The tilt drive's shaft on a welding turntable runs at one end in a square flange bearing, which is bolted to the 10 mm inner plate of a hollow steel side wall. Design the piece inside the wall that the bearing's four M12 bolts pull against. The bolts stand on a 111 mm square, centred on a 65 mm hole in the plate that must stay open; they pass 13.5 mm holes and reach 14.5 mm beyond the plate's back. The cavity is 70 mm deep, and a second plate closes it before the bearing is fitted, so no one can hold a nut there. At worst the shaft pushes the bearing sideways with 22 kN, which friction under the bolts has to hold. 150 are needed a year.

With a friction of 0.15, each bolt must clamp with 22/(4 × 0.15) = 37 kN. The 10 mm plate has only clearance holes, and loose nuts can't be reached once the wall is closed. So the pad is one big fixed nut: a 150 mm square of 15 mm S235, welded to the back of the plate before the wall is closed.

Its thickness takes the full 14.5 mm of bolt, 1.2 diameters of thread. The square leaves 19.5 mm from each bolt's centre to the edge. A 65 mm hole in the middle repeats the plate's.

Laser cutting gives the outline and the hole without tooling. The four M12 threads are tapped after welding, through the plate's own holes, so they line up with these even if the pad has shifted a little.

The model, in CadQuery:

```python
"""Bearing pad."""

import cadquery as cq

BEARING_PAD, BEARING_PAD_T, BEARING_HOLE = 150, 15, 65
UCF_E = 111

result = (
    cq.Workplane("XY")
    .rect(BEARING_PAD, BEARING_PAD)
    .circle(BEARING_HOLE / 2)
    .rarray(UCF_E, UCF_E, 2, 2)
    .circle(12 / 2)
    .extrude(BEARING_PAD_T)
)
```
